A rubber scraper trails behind the roller of a robot vacuum cleaner and is held in the roller's guard. This note is for the piece that holds it there from below.

Take y rearward from the robot's centre, x sideways and heights from the floor. The scraper is 141.6 mm long. Its foot has its underside at 9.7 mm, from y = 43.5 to 47.3, and its blade hangs down just in front of the foot. At 8.2 mm up, the blade's rear face is at y = 43.56.

The guard offers four bosses for 2.2 mm screws, ending at 9.7 mm, at x = ±20.6 and ±64.4, y = 54.2. Its rear edge is at y = 61.5 and its underside at 8.2 mm; don't go below that, screw heads apart. Two finger latches, 22 mm wide, stand at x = ±45.5 with their fronts at y = 60. They need 1.5 mm or more to bend forward.

Grit and hair rub past it. 300,000 a year.

Foot and bosses end at the same height, so a flat strip does the job. It is 1.5 mm thick, which fills the space from 9.7 down to the guard's underside at 8.2.

Its front edge is at y = 43.7. It supports 3.6 mm of the foot's width and, with its 1° of draft, stays at least 0.16 mm behind the blade, which is backed but not pinched. It is as long as the scraper, so no part of the foot can drop out.

The strip reaches back to the guard's rear edge, except at the latches. There, two notches 25 mm wide begin at y = 57.5. They leave 1.5 mm on each side of a latch and 2.5 mm in front of it.

Four 2.5 mm holes take the screws. I mould it in polycarbonate, which is tough enough for a thin strip that is knocked by grit. Nothing on it is undercut, so the mould is a simple two-part one.

The part in build123d (millimetres):

```python
"""Clamp strip."""

from build123d import *

DRAFT = 1.0
BIG, SMALL = 2.9, 2.2  # thread-forming screws
CLEAR = {BIG: 3.2, SMALL: 2.5}
GUARD = (-78.3, 86.7, -1.9, 61.5)
GUARD_Z = 8.2
CLAMP_SCREWS, CLAMP_Y, CLAMP_T, CATCH_X, CATCH_W = (-64.4, -20.6, 20.6, 64.4), 54.2, 1.5, 45.5, 22
SCRAPER_HALF = 70.8


def disc(d, *places):
    with BuildSketch() as s:
        with Locations(*(places or [(0, 0)])):
            Circle(d / 2)
    return s.sketch


def shape(*corners):
    """A polygon; a third number rounds that corner."""
    with BuildSketch() as s:
        Polygon(*[c[:2] for c in corners], align=None)
        for x, y, r in (c for c in corners if len(c) > 2 and c[2]):
            fillet(s.vertices().sort_by_distance((x, y, 0))[0], r)
    return s.sketch


def slab(x0, x1, y0, y1, r=0):
    return shape((x0, y0, r), (x1, y0, r), (x1, y1, r), (x0, y1, r))


def handed(outline, side):
    with BuildSketch() as s:
        add(outline if side > 0 else outline.mirror(Plane.YZ))
    return s.sketch


def both(outline):
    return outline + handed(outline, -1)


def pad(outline, z0, z1, draft=DRAFT, mode=Mode.ADD, on=Plane.XY):
    """Extrudes from z0 to z1, narrowing on the way."""
    with BuildPart() as prism:
        extrude(outline, abs(z1 - z0), taper=draft)
    add(on.location * Pos(0, 0, z0) * (prism.part if z1 > z0 else prism.part.mirror(Plane.XY)), mode=mode)


def pocket(outline, z0, z1, draft=DRAFT, on=Plane.XY):
    pad(outline, z0, z1, draft, Mode.SUBTRACT, on)


def hole(d, z0, z1, *places, on=Plane.XY):
    pocket(disc(d, *places), z0, z1, 0, on)


rear = GUARD[3]
with BuildPart() as p:
    pad(slab(-SCRAPER_HALF, SCRAPER_HALF, 43.7, rear, 0.8), GUARD_Z + CLAMP_T, GUARD_Z)
    pocket(both(slab(CATCH_X - CATCH_W / 2 - 1.5, CATCH_X + CATCH_W / 2 + 1.5, rear - 4, rear + 1)), GUARD_Z, GUARD_Z + CLAMP_T, 0)
    hole(CLEAR[SMALL], GUARD_Z, GUARD_Z + CLAMP_T, *[(x, CLAMP_Y) for x in CLAMP_SCREWS])

result = p.part
```
